The tool of a palletizing robot is turned by a motor on top of the wrist's shelf and a reducer below it. This part stands between motor and shelf. It holds the motor at the right height and in line, and closes the grease space.

Heights are from the shelf.
- Shelf: bore 100 mm, four M8 threads on a 145 mm circle
- Motor: face at 31 mm, 130 mm square, spigot 110 × 4 mm, four holes for M8 on the same 145 mm circle; 8 kg, about 18 N m at peak
- Shaft with its input gear, 36 mm across, passes down the middle
- The reducer must be filled with grease from outside, with the motor in place
- The wrist's earth wire ends here
- Dusty hall; the wrist swings fast, so keep it light
- Yearly need: 150

Motor and shelf share one screw circle, so four long M8 screws can pass through this part and clamp all three together. It needs no fastening of its own.

It is milled from a 6061 block; at 150 a year a pattern for so small a piece would gain little. The top is a plate 130 mm square and 17 mm thick, to match the motor. Below it a round neck of 128 mm carries the clamping force to the shelf and saves the metal at the corners.

A spigot of 99.98 mm centres it in the shelf, and a 110 mm recess, 6 mm deep, centres the motor. These close fits keep the input gear in line with the reducer. O-ring grooves in both faces hold the grease.

The 60 mm passage leaves 12 mm round the gear's hub for grease to flow down. It is fed by a 5 mm drilling from one side, with an M6 thread for a nipple. A second M6 thread beside it takes the earth wire.

The part in FreeCAD (millimetres):

```python
"""Wrist motor seat."""

import math
import FreeCAD as App
import Part
from FreeCAD import Vector

LEAD_IN = 0.8
CLOSE_SLIP = 0.02  # off a pilot that centres a motor or a reducer; its bore has a finish pass to H7, and is gauged before the piece is unclamped
PITCH = {3: 0.5, 4: 0.7, 5: 0.8, 6: 1, 8: 1.25, 10: 1.5, 12: 1.75, 16: 2, 20: 2.5}
CLEAR = {3: 3.4, 4: 4.5, 5: 5.5, 6: 6.6, 8: 9, 10: 11, 12: 13.5, 16: 17.5}
DRILL_PAST = 3  # pitches beyond the thread's depth
SMALL_GROOVE = (120, 3.969, 2.25)


def polar(radius, angle):
    return radius * math.cos(math.radians(angle)), radius * math.sin(math.radians(angle))


def circle(diameter, count, start=0):
    return [polar(diameter / 2, start + k * 360 / count) for k in range(count)]


SEAT_CORNER = 12
SMALL_MOTOR = dict(square=130, flange=12, body=192, cap_d=84, cap=6, spigot=110, circle=145, screw=8, shaft=22, out=55, key=(6, 6, 36), end=6, groove=SMALL_GROOVE, plug=(34, 110, 98), small_plug=(22, 160, 92))
SHELF_SEATS = (-156, -124)
A4_PILOT_D = 118
SHELF_BORE = [(A4_PILOT_D, 12), (100, SHELF_SEATS[1] - SHELF_SEATS[0])]
A4_MOTOR_Y = -93
ADAPTER_PLATE = 17
WRIST_EARTH = (0, 28)
TURNED_OVER = App.Rotation(Vector(0, 1, 0), 180)


def spun(profile):
    """A solid of revolution about Z through (radius, z)."""
    points = [Vector(r, 0, z) for r, z in profile]
    face = Part.Face(Part.makePolygon(points + points[:1]))
    solid = face.revolve(Vector(0, 0, 0), Vector(0, 0, 1), 360)
    if solid.Volume < 0:
        solid.reverse()
    return solid


def seat(steps, through=False):
    """A stepped bore that goes down from z = 0, steps (diameter, depth), with a lead-in."""
    r = steps[0][0] / 2
    profile, above = [(0, 0.5), (r + LEAD_IN, 0.5), (r + LEAD_IN, 0)], LEAD_IN
    for k, (d, depth) in enumerate(steps):
        if through and k == len(steps) - 1:
            depth += 1
        profile += [(d / 2, -above), (d / 2, -depth)]
        above = depth
    return spun(profile + [(0, -above)])


def tapped(size, depth, deep=None):
    """A blind thread, with the tap drill's hole beyond it."""
    core = round(size - PITCH[size] + 0.001, 1)
    if deep is None:
        deep = depth + DRILL_PAST * PITCH[size]
    return spun([(0, 0.5), (size / 2, 0.5), (size / 2, -depth), (core / 2, -depth), (core / 2, -deep), (0, -deep - 0.3 * core)])


def plain(d, depth):
    return Part.makeCylinder(d / 2, depth + 1.5, Vector(0, 0, -depth - 1))


def groove(mean, width, depth):
    return spun([((mean + x * width) / 2, z) for x, z in ((-1, 0.5), (1, 0.5), (1, -depth), (-1, -depth))])


def cut(piece, tool, points, z, side=1, plane=App.Placement()):
    """Sinks the tool at each point into a face at height z that looks toward side."""
    way = App.Rotation() if side > 0 else TURNED_OVER
    for x, y in points:
        place = plane * App.Placement(Vector(x, y, z), way)
        piece = piece.cut(tool.transformed(place.toMatrix()))
    return piece


WRIST_SEAT_SIDE = App.Placement(
    Vector(0, SMALL_MOTOR["square"] / 2, 20),
    App.Rotation(Vector(0, 0, -1), Vector(-1, 0, 0), Vector(0, 1, 0), "ZXY"),
)
ORIGIN = [(0, 0)]


def motor_mount(motor, square, plate, neck, high, spigot, way):
    """A square plate on a round neck, with a spigot below and the motor's recess above; z = 0 is its seat."""
    mount = Part.makeBox(square, square, plate, Vector(-square / 2, -square / 2, high - plate))
    mount = mount.makeFillet(SEAT_CORNER, [e for e in mount.Edges if e.BoundBox.ZLength > plate / 2])
    mount = mount.fuse(spun([(0, -5), (spigot / 2 - 0.5, -5), (spigot / 2, -4.5), (spigot / 2, 0), (neck / 2, 0), (neck / 2, high - plate), (0, high - plate)])).removeSplitter()
    mount = cut(mount, seat([(motor["spigot"], 6), (way, high + 5)], through=True), ORIGIN, high)
    mount = cut(mount, groove(*motor["groove"]), ORIGIN, high)
    mount = cut(mount, groove(*SMALL_GROOVE), ORIGIN, 0, -1)
    return cut(mount, plain(CLEAR[motor["screw"]], high), circle(motor["circle"], 4, 45), high)


A4_MOUNT = (SMALL_MOTOR, SMALL_MOTOR["square"], ADAPTER_PLATE, 128, A4_MOTOR_Y - SHELF_SEATS[1], SHELF_BORE[1][0] - CLOSE_SLIP, 60)
GREASE_WAY = (9, (SMALL_MOTOR["square"] - A4_MOUNT[-1]) / 2 + 1)  # thread and drilled length of the way that fills the wrist's reducer

mount = motor_mount(*A4_MOUNT)
mount = cut(mount, tapped(6, 12), [WRIST_EARTH], 0, plane=WRIST_SEAT_SIDE)
mount = cut(mount, tapped(6, *GREASE_WAY), ORIGIN, 0, plane=WRIST_SEAT_SIDE)

result = mount.removeSplitter()
Part.show(result)
```
